- Gives a robot's user two air connections and one signal socket on the forearm.
- Datum: the centre of the forearm's window, 92 long and 74 high. Nothing behind the plate may reach past its edges.
- Land: four M5 threads at (−57, ±49) and (57, ±36); it ends 15 mm beyond them each way. A 2 mm rubber gasket lies between.
- Socket: Ø28 body, 38 mm square flange, four M3 screws on a 29 mm square.
- Air: two G1/4 bulkhead fittings, thread Ø13.2, with a 22 mm hexagon in front and a 17 mm lock nut behind.
- Load: plugging by hand, and the tug of hoses.
- IP54, weld spatter.
- 200 a year.

The plate must stay flat on its gasket and hold small threads, so I use 4 mm mild steel. A laser cuts the outline and openings. Then the M3 holes are drilled and tapped, and the plate is powder coated with these holes plugged, as the coat would clog their threads. Four millimetres give an M3 screw eight turns.

The outline runs 13 mm outside the screws, 2 mm short of the land's edge. It tapers with the screw pattern, from 124 to 98 mm high.

The socket sits at (27, 0) and the fittings one above the other at (−23, ±25). Behind the plate, the corners of the lock nuts then reach 34.8 mm from the middle, inside the window's 37. In front, 18 mm stay free between the fittings' hexagons and the socket's flange. The 13.5 mm holes let the fittings through, and the lock nuts clamp them.

The part in CadQuery (millimetres):

```python
"""Tool plate."""

import math
import cadquery as cq

CLEAR = {3: 3.4, 4: 4.5, 5: 5.5, 6: 6.6, 8: 9, 10: 11, 12: 13.5, 16: 17.5}

TOOL_SPOTS = [(x, s * z) for x, z in ((-57, 49), (57, 36)) for s in (-1, 1)]

AIR_HOLE = 13.5
TOOL_AIR_AT, TOOL_SOCKET_AT, TOOL_SOCKET = [(-23, -25), (-23, 25)], (27, 0), (38, 29, 28)  # flange, holes, body
TOOL_THICK = 4
TOOL_OUTLINE = [(x + 13 * math.copysign(1, x), z + 13 * math.copysign(1, z)) for x, z in (TOOL_SPOTS[k] for k in (0, 2, 3, 1))]

result = (
    cq.Workplane("XY")
    .polyline(TOOL_OUTLINE)
    .close()
    .extrude(TOOL_THICK)
    .edges("|Z")
    .fillet(14)
    .faces(">Z")
    .workplane(origin=(0, 0, 0))
    .pushPoints(TOOL_SPOTS)
    .hole(CLEAR[5])
    .pushPoints(TOOL_AIR_AT)
    .hole(AIR_HOLE)
    .pushPoints([TOOL_SOCKET_AT])
    .hole(TOOL_SOCKET[2] + 0.6)
    .center(*TOOL_SOCKET_AT)
    .rarray(TOOL_SOCKET[1], TOOL_SOCKET[1], 2, 2)
    .hole(3)
)
```
